A charging dock guides its robot home with three infrared emitters in a row on an upright circuit board, 4 mm apart. This part shapes their light. The middle beam must be narrow, under 4 degrees to each side, for the last straight run. The outer two must each spread about 35 degrees to their own side and hardly cross the middle.

It stands on the board's front face. The board has 2.4 mm holes 26 mm to each side of the middle emitter, reached from behind, for 2.2 x 6.5 mm screws, and is 1.6 mm thick. The dock's wall is 26.6 mm in front of the board, with an opening 50 mm wide and 16 mm high centred on the emitters. It stays dry indoors and carries no load. 300,000 a year.

Depth makes a beam narrow, so I use most of the room: the vanes stand 24 mm off the board. Two of them run between the emitters, 2 mm either side of the middle one. At their tips they leave 2.9 mm, so direct light from the centre of the middle emitter leaves within atan(1.45 / 24) = 3.5 degrees each way. From the far edge of a bare chip, 0.3 mm wide and 0.5 mm above the board, it is atan(1.6 / 23.5) = 3.9 degrees, which passes only if all is centred. The screws have 0.1 mm of play in their holes, and the emitter can be soldered 0.1 mm off its place; together they make it atan(1.8 / 23.5) = 4.4 degrees, which misses. So the two vanes must become 1.5 mm thick at the tip instead of 1.1, which brings this worst case back to atan(1.6 / 23.5) = 3.9 degrees. A lens 1.5 mm wide and 1.5 mm high would make it atan(2.2 / 22.5) = 5.6 degrees, so the emitters must be flat ones without a lens, and at most 1.5 mm wide, as the thicker vanes leave only 2 mm between their feet.

The outer walls stand 21 mm from the middle. An outer emitter sees past its wall at atan(16.4 / 24) = 34 degrees, while the vane beside it limits the crossing to the same 3.9 degrees. Walls above and below close the box.

Black ABS does the job, provided the pigment also blocks infrared and the vanes are matt. Smooth plastic, even black, mirrors about half the light that grazes it at 7 to 8 degrees, and the middle beam would spill out to about 7 degrees. So the mould's faces for the vanes get a fine spark-eroded finish, and the beam must be measured on the first mouldings. The walls are 1.1 mm at the tip and thicken toward the foot, so they leave the mould straight. The 1.6 mm foot plate has a 12 x 6 mm window for the emitters and two bosses 7 mm high, in which the screws form their own thread.

The part in build123d (millimetres):

```python
"""Baffle. Two vanes close beside the middle emitter narrow its beam to about 4 degrees each way, and keep the left and the right beam, 35 degrees wide, to their own sides. It stands on the board, x across it."""

import math
from build123d import *

DRAFT = 0.6  # degrees, on every moulded wall that names no other
SIDES = (1, -1)  # left, right
PILOT = 2.3
PILOT_S = 1.75
BOSS_S = 4.6
EYE_Z = 62
BEAM_PITCH, BAFFLE_W, BAFFLE_SCREWS = 4, 42, [(-26, EYE_Z), (26, EYE_Z)]


def slope(height, draft=DRAFT):
    return height * math.tan(math.radians(draft))


def outline(*corners):
    """A polygon; a third number at a corner is its radius."""
    area = sum(a[0] * b[1] - b[0] * a[1] for a, b in zip(corners, corners[1:] + corners[:1]))
    with BuildSketch() as sketch:
        Polygon(*[c[:2] for c in corners[::1 if area > 0 else -1]], align=None)
        for x, y, radius in (c for c in corners if len(c) > 2 and c[2]):
            fillet(sketch.vertices().sort_by_distance((x, y, 0))[0], radius)
    return sketch.sketch


def rect(x0, x1, y0, y1, r=0):
    return outline((x0, y0, r), (x1, y0, r), (x1, y1, r), (x0, y1, r))


def oblong(length, width, x=0, y=0, r=0):
    return rect(x - length / 2, x + length / 2, y - width / 2, y + width / 2, r)


def prism(sketch, z0, z1, draft=DRAFT):
    """The sketch at z0, extruded to z1 and narrowing on the way by its draft."""
    face = sketch.face()
    solid = extrude(face if face.normal_at().Z > 0 else -face, abs(z1 - z0), taper=draft, mode=Mode.PRIVATE).solid()
    return Pos(0, 0, z0) * (solid if z1 > z0 else solid.mirror(Plane.XY))


def block(x0, x1, y0, y1, z0, z1, draft=0):
    return prism(rect(x0, x1, y0, y1), z0, z1, draft)


def peg(d, z0, z1, x=0, y=0, draft=0):
    """A round feature from its root z0 to its tip z1, d across at the tip."""
    plane, high = Plane((x, y, z0), z_dir=(0, 0, z1 - z0)), abs(z1 - z0)
    return Solid.make_cone(d / 2 + slope(high, draft), d / 2, high, plane) if draft else Solid.make_cylinder(d / 2, high, plane)


def rib(a, b, z0, z1, thick=1.3):
    """A drafted wall from point a to point b, thick at its tip z1."""
    root, way = thick + 2 * slope(abs(z1 - z0)), math.degrees(math.atan2(b[1] - a[1], b[0] - a[0]))
    return Pos((a[0] + b[0]) / 2, (a[1] + b[1]) / 2) * Rot(0, 0, way) * prism(oblong(math.dist(a, b) + root, root), z0, z1)


def turned(*corners):
    """A section of (radius, z) corners, revolved about z."""
    return revolve(Plane.XZ * outline(*corners), Axis.Z, mode=Mode.PRIVATE).solid()


def pilot(x, y, mouth, end, d=PILOT, draft=0):
    """The cored hole for a thread-forming screw, with its lead-in."""
    way = math.copysign(1, end - mouth)
    return Pos(x, y, mouth) * turned((0, -0.1 * way), (d / 2 + 0.45, -0.1 * way), (d / 2, 0.35 * way), (d / 2 - slope(abs(end - mouth), draft), end - mouth), (0, end - mouth))


with BuildPart() as baffle:
    add(prism(oblong(60, 18, r=3), 0, 1.6, 0))
    add(block(-1.5 * BEAM_PITCH, 1.5 * BEAM_PITCH, -3, 3, -1, 2), mode=Mode.SUBTRACT)
    add([rib((s * x / 2, -7), (s * x / 2, 7), 0, 24, 1.1) for x in (BEAM_PITCH, BAFFLE_W) for s in SIDES])
    add([rib((-BAFFLE_W / 2, s * 7), (BAFFLE_W / 2, s * 7), 1, 23, 1.1) for s in SIDES])
    add([peg(BOSS_S, 1, 7, y, 0, DRAFT) for y, _ in BAFFLE_SCREWS])
    add([pilot(y, 0, 0, 8, PILOT_S) for y, _ in BAFFLE_SCREWS], mode=Mode.SUBTRACT)

result = baffle.part
```
